Design the link that carries a robot's wrist. Take the roll axis as z, with the inner end face at z = 0. There the roll joint's ring, Ø108 × 14 mm, enters; it has eight radial M4 threads at mid-height and four radial 5 mm dowels, which take the torque. At z = 520 mm the wrist housing's shoulder bears on the link. Its spigot, Ø68 × 22 mm with eight radial M4 threads at mid-length, lies parallel to the roll axis but 146 mm aside, so that the hand ends up on that axis. The neighbouring housings measure Ø126 and Ø122 mm. A rubber strip, 14 × 1.5 mm, lies flush over the inner screws and dowels. A collar with a Ø82.8 mm bore hides the outer screws and covers the link's last 46 mm. Peak loads are 450 N m of bending at the inner end and 200 N m at the outer. Three cable strands run through the inside. The yearly need is 120.

The two ends are parallel but 146 mm apart, and cables must slide through without a corner. That calls for a smooth hollow S, and so for a casting: A356 in sand, round one core that is held at both open ends.

The outside tapers from Ø124 to Ø82 mm while it swings aside between z = 25 and 468. The last 50 mm are straight, for the spigot and the collar. The wall is 4 mm across each level section, and about 3.6 mm square to the skin where the S is steepest. Bending then stays near 10 MPa at both ends: 450 N m on the wide one, 200 N m on the narrow one. It is highest between them, at about 16 MPa near z = 300, where some 306 N m meet a Ø92.5 mm section that leans 25°. A356 yields at about 80 MPa even as cast, so the wall holds.

Only the joints are machined. The inner socket is Ø108, with countersunk M4 holes and 5.4 mm dowel holes whose play is filled with compound. Round it the outside is turned to Ø121 over 14 mm, for the rubber strip. The outer bore is Ø68 and 23 mm deep, so the face seats before the spigot bottoms.

The model, in build123d:

```python
"""Forearm."""

import math
from functools import cache
from types import SimpleNamespace as Sizes
from typing import NamedTuple
from build123d import *

PITCH = {2.5: 0.45, 3: 0.5, 4: 0.7, 5: 0.8, 6: 1, 8: 1.25, 10: 1.5, 12: 1.75, 16: 2}
CLEARANCE = {2.5: 2.9, 3: 3.4, 4: 4.5, 5: 5.5, 6: 6.6, 8: 9, 10: 11, 12: 13.5, 16: 17.5}
SUNK_HEAD = 2.24  # of the thread's diameter
SUNK_BELOW = 0.4  # a countersunk head lies this far under the surface
DRILL_POINT = 140
LEAD_IN = 0.5
FIT = 0.04  # play of a pilot in its bore, taken off the pilot
FLIP = Rot(180, 0, 0)


def path(points):
    """Lines through (x, y) points; a third number rounds that corner."""
    spots, edges = [Vector(*p[:2]) for p in points], []
    here = spots[0]
    for k in range(1, len(spots)):
        corner, radius = spots[k], points[k][2] if len(points[k]) > 2 and k < len(spots) - 1 else 0
        start = end = corner
        if radius:
            back, on = (spots[k - 1] - corner).normalized(), (spots[k + 1] - corner).normalized()
            half = math.acos(back.dot(on)) / 2
            start, end = corner + back * (radius / math.tan(half)), corner + on * (radius / math.tan(half))
        if (start - here).length > 1e-6:
            edges.append(Edge.make_line(here, start))
        if radius:
            edges.append(Edge.make_three_point_arc(start, corner + (back + on).normalized() * (radius / math.sin(half) - radius), end))
        here = end
    return edges


def outline(points):
    """The face inside a closed path."""
    middle = tuple((a + b) / 2 for a, b in zip(points[0][:2], points[-1][:2]))
    loop = [middle, *points, middle] if len(points[0]) > 2 or len(points[-1]) > 2 else [*points, points[0]]
    face = Face(Wire(path(loop))).clean()
    return face if face.normal_at().Z > 0 else -face


def revolved(profile, plane=Plane.XY):
    """The solid of a closed (radius, height) profile about the plane's z."""
    with BuildPart(mode=Mode.PRIVATE) as part:
        with BuildSketch(Plane.XZ):
            add(outline(profile))
        revolve(axis=Axis.Z)
    return plane * part.part.solid()


def ring_profile(bore, outside, low, high, edge=0):
    a, b = bore / 2, outside / 2
    if not edge:
        return [(a, low), (b, low), (b, high), (a, high)]
    return [(a, low + edge), (a + edge, low), (b - edge, low), (b, low + edge), (b, high - edge), (b - edge, high), (a + edge, high), (a, high - edge)]


def round_about(radius, z, angles):
    """Places on a cylinder, with z pointing out of it."""
    return [Rot(0, 0, a) * Pos(radius, 0, z) * Rot(0, 90, 0) for a in angles]


def spaced(count):
    return [360 * (k + 0.5) / count for k in range(count)]


class Drilled(NamedTuple):
    """A hole that runs from its place along -z; through is None for a counterbore with a flat floor."""
    place: Location
    d: float
    depth: float
    through: bool = True
    thread: float = 0
    thread_depth: float = 0
    sink: float = 0
    reamed: bool = False
    pitch: float = 0


def plain(places, d, depth, through=True, reamed=False):
    return [Drilled(p, d, depth, through, reamed=reamed) for p in places]


def countersunk(places, size, depth):
    return [Drilled(p, CLEARANCE[size], depth, sink=SUNK_HEAD * size + 2 * SUNK_BELOW) for p in places]


def point_length(d):
    return d / 2 / math.tan(math.radians(DRILL_POINT / 2))


def drill(holes):
    """Cuts the holes into the part that is being built; threads are plain, at their major diameter."""
    tools = []
    for h in holes:
        r = (h.thread or h.d) / 2
        side = [(h.sink / 2 + LEAD_IN, LEAD_IN), (r, r - h.sink / 2)] if h.sink else [(r, LEAD_IN)]
        if h.through is None:
            side += [(r, -h.depth), (0, -h.depth)]
        elif h.through:
            side += [(r, -h.depth - LEAD_IN), (0, -h.depth - LEAD_IN)]
        else:
            side += [(r, -h.thread_depth), (h.d / 2, -h.thread_depth)] * bool(h.thread) + [(h.d / 2, -h.depth), (0, -h.depth - point_length(h.d))]
        tools.append(revolved([(0, LEAD_IN), *side]).moved(h.place))
    add(tools, mode=Mode.SUBTRACT)


JOINT_GAP = 1  # between two links
BAND = 1.5  # thickness of the rubber strip over the radial screws
REGISTER = 2  # pilots at both ends of a reducer
INPUT_END = 4  # the wave generator's shaft stands out behind the reducer
FLOAT = 0.3  # the rear bearing is free so far either way; the reducer locates the rotor
BOARD = 1.6
CARRIER_FLOOR = 3
STANDOFF, SPIDER_STANDOFF = 6, 8  # before and behind the board
SPIDER = 5
ENCODER_RING, READER, READ_GAP = 3, 2, 0.5  # each ring is pressed on by a ram that stops on the standoffs, which sets its gap within 0.1
DOWEL_PLAY = 0.4  # round a dowel in its link, filled with retaining compound
HEAVY = Sizes(name="Heavy", shaft=30, bearing=42, bearing_w=7, bore=24, tube=20, tube_wall=1.5, tube_bearing=(6704, 27), pcd=72, screw=4, brake_screw=30,
              amps=(36, 50), bus=60, ring=44, board=110, post=3, plug_r=46, plug=(14, 22, 10), pin=3.2, wire=4, wire_r=35, wire_pitch=17.78, phase_plug=(10, 44, 16), lead=4, lead_hole=6,
              core=5.5, signal=5, bundle=12.4, grip=Sizes(d=24, h=16, flange=3, screw=3, length=8, r=20), stage=(28, 45))
LIGHT = Sizes(name="Light", shaft=17, bearing=26, bearing_w=5, bore=13, tube=12, tube_wall=1, tube_bearing=(6701, 18), pcd=41, screw=2.5, brake_screw=20,
              amps=(10, 20), bus=30, ring=28, board=66, post=2.5, plug_r=27, plug=(7, 13, 14), pin=2, wire=2, wire_r=20, wire_pitch=10.16, phase_plug=(6, 26, 9), lead=2.2, lead_hole=4,
              core=2.8, signal=3.2, bundle=7, grip=Sizes(d=15, h=10, flange=2.5, screw=2.5, length=6, r=11.5), stage=(17, 27))
HEAVY_CASE = Sizes(name="Heavy", d=84, h=22, disc=62, pcd=72, grams=720)
LIGHT_CASE = Sizes(name="Light", d=56, h=14.5, disc=42, pcd=49, grams=210)


def joint(**sizes):
    j = Sizes(**sizes)
    j.back = -j.depth
    j.in_end = j.back - INPUT_END
    j.stack_top = j.back - REGISTER - 1 - j.winding
    j.stack_end = j.stack_top - j.stack
    j.hub_end = j.stack_top - j.rotor_seat
    j.wall_top = j.stack_end - j.winding - 1.5
    j.wall_end = j.wall_top - j.rear.bearing_w - 2
    j.bearing_top = j.wall_end + FLOAT + j.rear.bearing_w
    j.brake_end = j.wall_end - j.case.h
    j.carrier_end = j.brake_end - CARRIER_FLOOR
    j.board_at = j.carrier_end - STANDOFF
    j.shaft_end = j.board_at + READER + READ_GAP
    j.ring_at = j.board_at - BOARD - READER - READ_GAP - ENCODER_RING
    j.spider_at = j.board_at - BOARD - SPIDER_STANDOFF
    j.tube_end = j.spider_at - SPIDER
    j.mouth = j.out_z - JOINT_GAP
    j.web = j.out_z + j.sensor_h - j.out_screw - 1  # top of the sensor's hub and spokes
    j.tube_top = j.web - 1  # on a shoulder in the sensor
    j.seal_bore = j.od + 1
    j.ring = math.ceil(2 * j.screw + 6 * PITCH[j.screw] + 2)  # length of the casting's seat
    return j


MEDIUM = joint(name="Medium", rear=HEAVY, frame=32, ratio=120, rated=280, peak=450, hold=3.5, brake="Medium", case=HEAVY_CASE, wires=LIGHT, grams=(2900, 850, 370),
               od=147, flange=11, pcd=132, n=12, screw=5, screw_len=20, body=115, depth=32.5, out_z=25, out_d=97, out_pcd=72, out_n=12, out_screw=6, out_len=16,
               bore=36, pilot=52, in_d=54, in_pcd=43, in_screw=4, in_len=45,
               stator=85, stack=32, winding=5, gap_d=65, rotor=52, rotor_seat=33, torque=3.3, amps=16.5, rpm=2150, motor_g=(540, 90, 260),
               cup=93, cup_flange=113, cup_pcd=103, cup_n=4, cup_screw=4, cup_foot=6, cup_len=12,
               sensor=138, sensor_h=16, sensor_hub=98, sensor_rim=117, spoke=16, socket=156, radial_n=8, radial=5, radial_len=16, dowel=(6, 14))
SMALL = joint(name="Small", rear=LIGHT, frame=25, ratio=100, rated=140, peak=200, hold=1.3, brake="Light", case=LIGHT_CASE, wires=LIGHT, grams=(1450, 430, 190),
              od=115, flange=9, pcd=102, n=8, screw=4, screw_len=16, body=90, depth=27.5, out_z=21, out_d=76, out_pcd=57, out_n=8, out_screw=5, out_len=16,
              bore=22, pilot=40, in_d=42, in_pcd=32, in_screw=3, in_len=25,
              stator=68, stack=18, winding=4, gap_d=50, rotor=40, rotor_seat=19, torque=1.25, amps=9, rpm=3100, motor_g=(220, 46, 95),
              cup=74, cup_flange=88, cup_pcd=81, cup_n=4, cup_screw=3, cup_foot=5, cup_len=10,
              sensor=108, sensor_h=14, sensor_hub=76, sensor_rim=92, spoke=12, socket=124, radial_n=8, radial=4, radial_len=12, dowel=(5, 12))
SPOKES = 4


def dowel_places(radius, z):
    """A dowel at the end of each spoke carries the joint's torque. It is pressed into the sensor alone."""
    return round_about(radius, z, range(0, 360, 360 // SPOKES))


def socket_wall(j):
    return (j.socket - j.sensor) / 2 - BAND


FOREARM = 734
FOREARM_ASIDE, TUBE_ASIDE, WRIST_ASIDE = 10, 218, 146
STOCK = 2.5  # on cast bores and faces
PRINT = 30  # a core stands so far out of a mouth
CAP_WALL = 3
CAP_PLAY = 1.5
LIP, LIP_WALL = 13, 5  # a casting's lip inside its cap, milled where the cap bears on it
CAP_ANGLES = (0, 90, 270)


def facing(y, way):
    """A mouth on the y axis; its x looks down."""
    return Plane((0, y, 0), x_dir=(0, 0, -1), z_dir=(0, way, 0))


def level(z, way=1, y=0):
    """A mouth square to z."""
    return Plane((0, y, z), x_dir=(0, 1, 0), z_dir=(0, 0, way))


def socket_core(j):
    """The cast hollow in the mouth that takes a torque sensor."""
    return [(0, PRINT), (j.sensor / 2 - 3, PRINT), (j.sensor / 2 - 3, -j.sensor_h - 5)]


def socket_places(j, mouth):
    return [mouth.location * p for p in round_about(j.socket / 2 - BAND, -j.sensor_h / 2, spaced(j.radial_n))]


def socket_dowels(j, mouth):
    return [mouth.location * p for p in dowel_places(j.socket / 2 - BAND, -j.sensor_h / 2)]


def socket_holes(j, mouth):
    return countersunk(socket_places(j, mouth), j.radial, socket_wall(j)) + plain(socket_dowels(j, mouth), j.dowel[0] + DOWEL_PLAY, socket_wall(j))


def machine_socket(j, mouth):
    bore = j.sensor / 2
    add(revolved([(0, 0), (bore + LEAD_IN, 0), (bore, -LEAD_IN), (bore, -j.sensor_h), (0, -j.sensor_h)], mouth), mode=Mode.SUBTRACT)
    add(revolved(ring_profile(j.socket - 2 * BAND, j.socket + 2, -j.sensor_h, 0), mouth), mode=Mode.SUBTRACT)
    drill(socket_holes(j, mouth))


def cap_slope(h):
    return (h.dome[0][0] - h.dome[1][0]) / (h.dome[0][1] - h.dome[1][1])


def lip_radius(h, along):
    return h.dome[0][0] - CAP_WALL - CAP_PLAY - cap_slope(h) * along


TUBE_D = 125
TUBE_SEAT = 115
TUBE_BOND = 0.2
FOREARM_TIP, FOREARM_SOCKET = 82, 68


def barrel(trim=None, **sizes):
    h = Sizes(cap_angles=CAP_ANGLES, trim=trim, **sizes)
    h.mouth, h.room, h.top = facing(-h.face, 1), h.dome[0][0] - h.wall, h.neck[-1][1]
    h.end = level(h.top + h.spigot_len, 1, -h.aside)
    return h


ELBOW = barrel(joint=MEDIUM, face=128, wall=6, aside=TUBE_ASIDE,
               dome=[(79, -98), (78.6, -118, 90), (60, -180, 30), (28, -192, 70), (0, -192)],
               trim=[(-222, 22), (-264, 38, 40), (-340, 114)],  # leaves the cap's edge 1 thick
               neck=[(50, 0), (73, 20, 20), (76, 50, 60), (73.5, 116)], spigot=TUBE_SEAT - TUBE_BOND, spigot_len=30, bore=94,
               n=12, screw=(5, 14), cover=[(73.5, 0), (66, 34)], inside=TUBE_D)
WRIST = barrel(joint=SMALL, face=68, wall=4.5, aside=WRIST_ASIDE,
               dome=[(63.5, -86), (63.1, -106, 80), (54, -148, 22), (24, -158, 60), (0, -158)],
               neck=[(40, 0), (58, 14, 16), (62, 36, 40), (61, 88)], spigot=FOREARM_SOCKET - FIT, spigot_len=22, bore=50,
               n=8, screw=(4, 14), cover=[(61, 0), (60, 14, 22), (47, 36, 30), (44, 46)], inside=FOREARM_TIP)


def spigot_places(h, diameter):
    """About the end of the tube that sits on the spigot, with z along that tube."""
    return round_about(diameter / 2, h.spigot_len / 2, spaced(h.n))


def tee(**sizes):
    h = Sizes(neck=None, cap_angles=(0, 120, 240), **sizes)
    h.mouth, h.side = level(h.front), facing(-h.reach, -1)
    h.opening = lip_radius(h, LIP) - LIP_WALL
    return h


ROOT = tee(joint=SMALL, before=MEDIUM, front=125, reach=ELBOW.face - JOINT_GAP - FOREARM_ASIDE, wall=5,
           skin=[(63, 0), (63, -158, 150)], dome=[(53, -205), (46, -231, 18), (0, -231)],
           room=[(58, -158, 145), (50.5, -193)], boss=[(78, 0), (78, -34, 60), (54, -117)])
FOREARM_START = ROOT.front + JOINT_GAP
FOREARM_LENGTH = FOREARM - FOREARM_START - WRIST.top
FOREARM_WALL, FOREARM_SWING, FOREARM_TAPER, FOREARM_SECTIONS = 4, (25, 468), (-70, 470), 15
FOREARM_MOUTHS = level(0, -1), level(FOREARM_LENGTH, 1, -WRIST_ASIDE)


def eased(z, span):
    t = min(max((z - span[0]) / (span[1] - span[0]), 0), 1)
    return t * t * (3 - 2 * t)


def forearm_section(z):
    """Centre and radius at a length."""
    first = eased(SMALL.sensor_h, FOREARM_TAPER)
    return -WRIST_ASIDE * eased(z, FOREARM_SWING), (SMALL.socket + (FOREARM_TIP - SMALL.socket) * (eased(z, FOREARM_TAPER) - first) / (1 - first)) / 2


def forearm_loft(start, end, wall):
    sections = []
    for k in range(FOREARM_SECTIONS):
        z = start + (end - start) * k / (FOREARM_SECTIONS - 1)
        y, r = forearm_section(z)
        sections.append(Wire.make_circle(r - wall, level(z, 1, y)))
    return Solid.make_loft(sections)


def forearm_forms():
    root, tip = FOREARM_MOUTHS
    straight, bore = FOREARM_LENGTH - FOREARM_TAPER[1], FOREARM_SOCKET / 2 - STOCK
    with BuildPart(mode=Mode.PRIVATE) as skin:
        add(forearm_loft(SMALL.sensor_h, FOREARM_TAPER[1], 0))
        add(revolved(ring_profile(0, SMALL.socket, -SMALL.sensor_h, 0), root))
        add(revolved(ring_profile(0, FOREARM_TIP, -straight, 0), tip))
    with BuildPart(mode=Mode.PRIVATE) as core:
        add(forearm_loft(SMALL.sensor_h + 9, FOREARM_LENGTH - WRIST.spigot_len - 9, FOREARM_WALL))
        add(revolved([*socket_core(SMALL), (SMALL.sensor / 2, -SMALL.sensor_h - 9), (0, -SMALL.sensor_h - 12)], root))
        add(revolved([(0, PRINT), (bore, PRINT), (bore, -WRIST.spigot_len - 5), (bore + 3, -WRIST.spigot_len - 9), (0, -WRIST.spigot_len - 12)], tip))
    return skin.part.solid(), core.part.solid()


def forearm_tip_holes():
    return countersunk([FOREARM_MOUTHS[1].location * FLIP * p for p in spigot_places(WRIST, FOREARM_TIP)], WRIST.screw[0], (FOREARM_TIP - FOREARM_SOCKET) / 2)


@cache
def make_forearm():
    skin, core = forearm_forms()
    bore, deep = FOREARM_SOCKET / 2, WRIST.spigot_len + 1
    with BuildPart() as part:
        add(skin)
        add(core, mode=Mode.SUBTRACT)
        machine_socket(SMALL, FOREARM_MOUTHS[0])
        add(revolved([(0, 0), (bore + LEAD_IN, 0), (bore, -LEAD_IN), (bore, -deep), (0, -deep)], FOREARM_MOUTHS[1]), mode=Mode.SUBTRACT)
        drill(forearm_tip_holes())
    return part.part


result = make_forearm()
```
